- Base jaw of a two-jaw gripper; carries the user's finger. Datum: pivot, x outward, z up, jaw parallel as clamping begins.
- Pivot: 4.01 mm pin in a sliding fork with a 12.1 mm slot. The fork's stop face, slanted 30°, lies 4.5 mm outside the pivot.
- Drive: link 3.04 mm thick, 1.57 mm off the middle plane, on a 3.01 mm pin at (−6.28, 1.68).
- Fixed blade, 6 wide x 5 high, centred at (−16, −0.5). With the pivot 1.7 mm further out, the jaw swings 30° open, held out by the blade. It then slides in 3.2 mm, which the blade must keep parallel.
- The other jaw is identical, turned 180° about the vertical through x −16.
- Finger: M4 screws and 6 mm sleeves at z −21.3 and −29.9, outer side.
- Loads, singly, 65.5 mm below the pivot: 168 N in plane, 172 N across; also 360 N along z.
- Greased; 1,200 a year.

One piece must be hinge, cam, latch and finger mount. It is milled from 16MnCr5, its tail case-hardened, with sides, bores and notch ground.

The tail's land has a radius of 8.5 mm, centred 6 mm from the pivot. With the jaw fully out it passes the blade with 0.2 mm to spare. Below it a notch takes the blade. As clamping begins, 0.8 mm of the nose's flat already lies on top: 168 x 65.5 / 13.6 = 809 N, on 8.76 x 0.8 mm, is 115 MPa.

A lip holds the blade from below. Half its width is cut back, so two identical jaws pass each other.

A crowned heel, 3.7 mm below the pivot, meets the fork's stop at 30°; the round hub stays 0.5 mm clear.

The arm is 12.5 x 12 mm. At the upper finger thread, 168 N x 44.2 mm gives about 36 MPa before the sleeve's seat is counted.

The part in OpenSCAD (millimetres):

```openscad
// Jaw. Base jaw with its locking tail; origin on the pivot.

$fn = 96;
eps = 0.01;

LEAD = 0.3;  // lead-in of holes, and broken edges
RUN = 0.03;
FINE = 0.02;  // between ground faces: play of a running fit
SNUG = 0.01;  // play or interference of a fixed one
M6 = 0.01;  // a pin of tolerance m6, over its nominal size
PIVOT_X = 16;
PIVOT_Z = 15.5;
PIVOT_D = 4;
STOP_X = 4.5;  // from the pivot to the slot's slanted floor, and to the crown of the jaw's heel
LOCK_Z = 15;
BLADE_W = 6;
BLADE_T = 5;
EDGE_R = 0.2;  // the edges of blade, nose and lip are rounded alike
PIVOT_EYE = PIVOT_D + M6 + FINE;
JAW_IN = 9.5;
JAW_OUT = 22;
JAW_T = 12;
JAW_TIP = -18;
JAW_EDGE = 0.3;
TIP_R = 0.8;
JAW_STEP = -1.6;
JAW_R = 3.5;
WAIST_R = 10;
HUB_R = 4;  // the hub turns clear of the slide block
HEEL_Z = 3.7;  // a crowned heel below the pivot ends the swing
HEEL_R = 8;
FINGER_Z = -5.8;  // two M4 threads for the finger
FINGER_PITCH = 8.6;
SEAT_D = 6;  // H7 seats of 6 mm centring sleeves
FINGER_SEAT = 1.2;
LAND_OFFSET = 6;  // the land's centre from the pivot: off centre, it evens out the closing torque
LAND_SET = 18;
LAND_ANGLE = 38;
OVERLAP = 0.8;  // flat of the nose that lies on the flat of the blade as clamping begins
NOTCH_X = 4.6;  // centre of the notch's round root
LIP_X = 0.3;  // the lips are half as wide as the jaws and pass each other
LIP_H = 3;
LIP_ROOT = 5.5;
LIP_STEP = 3.5;
LIP_GAP = 0.25;
LIP_R = 0.762;
CRANK = 6.5;  // link pin and link slot from the pivot
CRANK_SET = 15;
SLOT_FLOOR = 3.85;
SLOT_R = 15;
LINK_T = 3.04;
LINK_GAP = 0.05;
LINK_PLAY = 0.1;
PIN_D = 3;

function polar(r, angle) = r * [cos(angle), sin(angle)];

// Points of an arc; first = 1 leaves out its start.
function arc(centre, r, from, to, first = 0) =
    let (n = ceil(abs(to - from) / 360 * $fn))
    [for (i = [first:n]) centre + polar(r, from + (to - from) * i / n)];

LEDGE_Z = LOCK_Z + BLADE_T / 2 - PIVOT_Z;
NOSE_AT = [BLADE_W / 2 - EDGE_R - OVERLAP - PIVOT_X, LEDGE_Z + EDGE_R];
LAND_AT = polar(LAND_OFFSET, 180 - LAND_SET);
LAND_R = norm(LAND_AT - NOSE_AT) + EDGE_R;
CRANK_AT = polar(CRANK, 180 - CRANK_SET);

// A flat-bottomed hole from z = 0 down, with its lead-in.
module seat(d, depth, lead = LEAD) {
    r = d / 2;
    rotate_extrude()
        polygon([[0, eps], [0, -depth], [r, -depth], [r, -lead], [r + lead + eps, eps]]);
}

// A hole from z = 0 down, with a lead-in at both ends.
module through(d, length, lead = LEAD) {
    r = d / 2;
    rotate_extrude()
        polygon([
            [0, eps], [0, -length - eps], [r + lead + eps, -length - eps],
            [r, lead - length], [r, -lead], [r + lead + eps, eps]
        ]);
}

// A rectangle with its corners cut off, counterclockwise.
function octagon(width, depth, corner) =
    let (x = width / 2, y = depth / 2)
    [
        [x, corner - y], [x, y - corner], [x - corner, y], [corner - x, y],
        [-x, y - corner], [-x, corner - y], [corner - x, -y], [x - corner, -y]
    ];

// The right jaw's outline (x, z) about its pivot, counterclockwise.
inner = JAW_IN - PIVOT_X;
outer = JAW_OUT - PIVOT_X;
tip = JAW_TIP - PIVOT_Z;
step = JAW_STEP - PIVOT_Z;
lip = LEDGE_Z - BLADE_T - RUN;
lip_foot = [LIP_X - PIVOT_X, lip - LIP_H];
lip_root = [inner, LIP_ROOT - PIVOT_Z];
root_turn = 90 + atan2(lip_root.y - lip_foot.y, lip_root.x - lip_foot.x);
waist = step + sqrt(pow(WAIST_R, 2) - pow(WAIST_R - outer + HUB_R, 2));
land_top = LAND_AT + polar(LAND_R, 180 - LAND_ANGLE);
crown_angle = atan2(land_top.y, land_top.x) - acos(HUB_R / norm(land_top));
nose_angle = atan2(NOSE_AT.y - LAND_AT.y, NOSE_AT.x - LAND_AT.x);

// from the foot of the lip round the tip and the back to the land: broken edges
broken_side = concat(
    [lip_foot],
    arc(lip_root - [JAW_R, JAW_R * tan(root_turn / 2)], JAW_R, root_turn, 0),
    arc([inner + TIP_R, tip + TIP_R], TIP_R, 180, 270),
    arc([outer - TIP_R, tip + TIP_R], TIP_R, 270, 360),
    arc([HUB_R + WAIST_R, waist], WAIST_R, 180 + asin((waist - step) / WAIST_R), 180),
    arc([0, 0], HUB_R, 0, crown_angle)
);

// land, nose, notch and lip: sharp edges.
// The nose lies on the blade without play, so that the jaw stands parallel under grip.
sharp_side = concat(
    arc(LAND_AT, LAND_R, 180 - LAND_ANGLE, nose_angle),
    arc(NOSE_AT, EDGE_R, nose_angle, 270, first = 1),
    arc([NOTCH_X - PIVOT_X, (LEDGE_Z + lip) / 2], (LEDGE_Z - lip) / 2, 90, -90),
    arc([LIP_X - PIVOT_X + EDGE_R, lip - EDGE_R], EDGE_R, 90, 180)
);

function inward(a, b) = [a.y - b.y, b.x - a.x] / norm(b - a);

// The outline with its first count edges moved inwards by c.
function inset(points, count, c) =
    let (n = len(points))
    [
        for (i = [0:n - 1])
            let (
                h = (i + n - 1) % n,
                u = inward(points[h], points[i]),
                v = inward(points[i], points[(i + 1) % n]),
                a = h < count ? c : 0,
                b = i < count ? c : 0
            )
            points[i] + [a * v.y - b * u.y, b * u.x - a * v.x] / cross(u, v)
    ];

// The jaw's plate, lying flat, with its broken edges.
module plate() {
    outline = concat(broken_side, sharp_side);
    face = inset(outline, len(broken_side), JAW_EDGE);
    n = len(outline);
    z = JAW_T / 2;
    polyhedron(
        points = concat(
            [for (q = face) [q.x, q.y, -z]],
            [for (q = outline) [q.x, q.y, JAW_EDGE - z]],
            [for (q = outline) [q.x, q.y, z - JAW_EDGE]],
            [for (q = face) [q.x, q.y, z]]
        ),
        faces = concat(
            [[for (i = [0:n - 1]) i]],
            [[for (i = [n - 1:-1:0]) 3 * n + i]],
            [
                for (k = [0:2], i = [0:n - 1])
                    let (j = (i + 1) % n, low = k * n, high = low + n)
                    each [
                        [low + i, high + i, high + j],
                        [low + i, high + j, low + j]
                    ]
            ]
        ),
        convexity = 6
    );
}

// Side view of the heel on the jaw's back: a crown between two blends.
module heel_outline() {
    rise = STOP_X - HUB_R;
    run = sqrt(pow(JAW_R + HEEL_R, 2) - pow(JAW_R + HEEL_R - rise, 2));
    angle = asin(run / (JAW_R + HEEL_R));
    polygon(concat(
        [[HUB_R - 1, -run - HEEL_Z]],
        arc([HUB_R + JAW_R, -run - HEEL_Z], JAW_R, 180, 180 - angle),
        arc([STOP_X - HEEL_R, -HEEL_Z], HEEL_R, -angle, angle, first = 1),
        arc([HUB_R + JAW_R, run - HEEL_Z], JAW_R, 180 + angle, 180, first = 1),
        [[HUB_R - 1, run - HEEL_Z]]
    ));
}

// The back's chamfers run on through it, so that it clears the round roots of the slide block's slot.
module heel() {
    intersection() {
        rotate([90, 0, 0])
            linear_extrude(JAW_T, center = true)
                heel_outline();
        translate([0, 0, -PIVOT_Z])
            linear_extrude(PIVOT_Z)
                polygon(octagon(2 * (HUB_R + 1) - eps, JAW_T, JAW_EDGE + 1));
    }
}

module jaw() {
    difference() {
        union() {
            rotate([90, 0, 0]) plate();
            heel();
        }

        translate([0, JAW_T / 2, 0])
            rotate([-90, 0, 0])
                through(PIVOT_EYE, JAW_T);
        translate([CRANK_AT.x, JAW_T / 2, CRANK_AT.y])
            rotate([-90, 0, 0])
                through(PIN_D + M6 - SNUG, JAW_T);

        // slot of the toggle link, sawn beside the middle plane; it holds the grease for land and link pin
        slot_at = polar(SLOT_FLOOR + SLOT_R, 180 - CRANK_SET);
        translate([slot_at.x, LINK_GAP - LINK_PLAY, slot_at.y])
            rotate([-90, 0, 0])
                cylinder(h = LINK_T + 2 * LINK_PLAY, r = SLOT_R, $fn = 240);

        // half the lip is cut back for the other jaw's
        translate([LIP_STEP - PIVOT_X - JAW_T, -LIP_GAP, -PIVOT_Z])
            linear_extrude(LOCK_Z)
                offset(r = LIP_R) offset(delta = -LIP_R)
                    square(JAW_T);

        // finger mount: M4 threads under centring seats
        for (k = [0, 1])
            translate([JAW_OUT - PIVOT_X, 0, FINGER_Z - k * FINGER_PITCH - PIVOT_Z])
                rotate([0, 90, 0]) {
                    seat(SEAT_D, FINGER_SEAT, 0.2);
                    through(4, JAW_OUT - JAW_IN, 0.15);
                }
    }
}

jaw();
```
